- Floor of a small air valve in a suction cup's stem: a loose 7 mm ball rests on it, and air rises through it.
- Goes in from below, into a bore 9.7 mm wide and 5 deep that ends at a shoulder. Above the shoulder the ball's room is 7.75 mm wide.
- The ball lifts at about 18 l/min. To do that, the air must speed up in the gap round it, 8.7 mm², so this part's passage has to be clearly larger.
- The resting ball mustn't block the passage.
- It stays in place under the robot's shaking, and doesn't stand out of the bore.
- Dry air with fine dust; 9,000 a year.

Four holes of 2 mm give 12.6 mm², nearly half as much again as the gap round the ball. They lie on a 5.2 mm circle: outside the point where the ball touches the flat floor, and inside the 7.75 mm room above.

The outside is 9.74 mm, a press fit of 0.04 mm, with a chamfer to start it. Its 5 mm length seats on the shoulder and ends flush with the bore's mouth.

Drilling 2 mm holes through 5 mm would cost time and add resistance. So the part is hollowed from below to 7.5 mm, which leaves a floor of 1.2 mm and a skirt of about 1.1 mm to carry the press fit. It is turned, knurled on the outside for extra grip and parted from 6061-T6 bar, then drilled in a jig.

The part in build123d (millimetres):

```python
"""Strainer."""

from build123d import *

LEAD = 0.4
STRAINER_BORE, STRAINER_L, PRESS = 9.7, 5, 0.04  # the outside is knurled as well, which isn't drawn
STRAINER_ROOM_D, STRAINER_FLOOR, STRAINER_HOLE_D, STRAINER_PCD, STRAINER_HOLES = 7.5, 1.2, 2, 5.2, 4


def rounded(points, plane=Plane.XY):
    """A face through corners (x, y) or (x, y, radius)."""
    with BuildSketch() as face:
        Polygon(*[p[:2] for p in points], align=None)
        for x, y, r in (p for p in points if len(p) == 3):
            fillet(face.vertices().sort_by_distance((x, y, 0))[0], r)
    return plane * face.sketch


def turned(points):
    """The half section of a round piece, from corners (diameter, z) or (diameter, z, radius)."""
    return rounded([(p[0] / 2, *p[1:]) for p in points], Plane.XZ)


d = STRAINER_BORE + PRESS
with BuildPart() as strainer:
    revolve(turned([(0, 0), (d - 2 * LEAD, 0), (d, -LEAD), (d, -STRAINER_L), (STRAINER_ROOM_D, -STRAINER_L), (STRAINER_ROOM_D, -STRAINER_FLOOR),
                    (0, -STRAINER_FLOOR)]), Axis.Z)
    with PolarLocations(STRAINER_PCD / 2, STRAINER_HOLES):
        Hole(STRAINER_HOLE_D / 2)

result = strainer.part
```
